Users of a small robot open its top to reach the computers, and fix light fittings to the same lid. Datum: the centre of the opening, y rearward.
- Opening: 239 × 329, corners R3.5, in a deck 3 thick. The lid must lie flush.
- Ledges under the deck carry it: clear span 198 across and 300 along.
- Threads in the ledges: M3 at (±111.5, ±156.5).
- Fittings up to 15 kg bolt on with M5 screws at x ±90, y 17 and 130. A wall's top edge lies 11 beneath the lid there.
- A socket's rim, 35 × 16 and centred at y 165.5, stands up to 0.5 below the deck's surface and overlaps the lid's rear edge.
- No head may stand above the surface.
- 300 a year, opened often with one hex key.

Flush in a 3 mm deck means a 3 mm lid lying on the ledges. I laser cut it from S235, 238 × 328 mm, which leaves a gap of 0.5 mm all round.

It needs no ribs. With 15 kg at the centre of a 198 × 300 span, the sag is 0.0153 × 147 × 198² / 509,000 = 0.17 mm, the last figure being the plate's stiffness in N mm.

The four M5 points are 6.4 mm holes for clinch nuts, whose bodies stand only 2 mm below the sheet. Threads cut in the sheet would have under four pitches and wear with use.

Four countersunk M3 screws at the corners hold the lid down, with their heads level with its face. At the rear edge a notch 36 mm wide and 7 mm deep goes round the socket, so the lid lifts off without unplugging anything. The gap is too narrow for fingers: a bare lid is lifted by two M5 screws, turned into its nuts by hand. It is powder coated like the deck.

The model, in build123d:

```python
"""Hatch. The origin is on the robot's middle, 50 ahead of the opening's centre, and level with the lid's underside; y points rearward."""

from build123d import *

SIDES = (1, -1)  # left, right
PLATE = 3
CLEAR = {2.5: 2.9, 3: 3.4, 4: 4.5, 5: 5.5, 6: 6.6}  # ISO 273 clearance holes
SUNK = {3: 6.72, 4: 8.96, 5: 11.2, 6: 13.44}  # ISO 10642 countersinks
CLINCH = {3: (4.2, 6.3, 1.5), 4: (5.4, 7.9, 2), 5: (6.4, 8.7, 2)}  # self-clinching nuts: hole, body and height
NUT_HOLE = {d: nut[0] for d, nut in CLINCH.items()}


def both(*points):
    """The points, each with its mirror image across the robot's middle."""
    return [(side * x, *rest) for x, *rest in points for side in SIDES]


def grid(x, y, about=0):
    return both((x, about - y), (x, about + y))


HATCH_W = 238
HATCH_L = 328
HATCH_Y = 50
HATCH_R = 3
HATCH_SCREWS = grid(111.5, 156.5, HATCH_Y)
PAYLOAD_NUTS = grid(90, 56.5, 123.5)
PORT_W, PORT_L, PORT_Y = 36, 17, 215.5

with BuildPart() as hatch:
    with BuildSketch():
        with Locations((0, HATCH_Y)):
            RectangleRounded(HATCH_W, HATCH_L, HATCH_R)
        with Locations((0, PORT_Y)):
            Rectangle(PORT_W, PORT_L, mode=Mode.SUBTRACT)
        with Locations(*PAYLOAD_NUTS):
            Circle(NUT_HOLE[5] / 2, mode=Mode.SUBTRACT)
    extrude(amount=PLATE)
    with Locations(*[(x, y, PLATE) for x, y in HATCH_SCREWS]):
        CounterSinkHole(CLEAR[3] / 2, SUNK[3] / 2, counter_sink_angle=90)

result = hatch.part
```
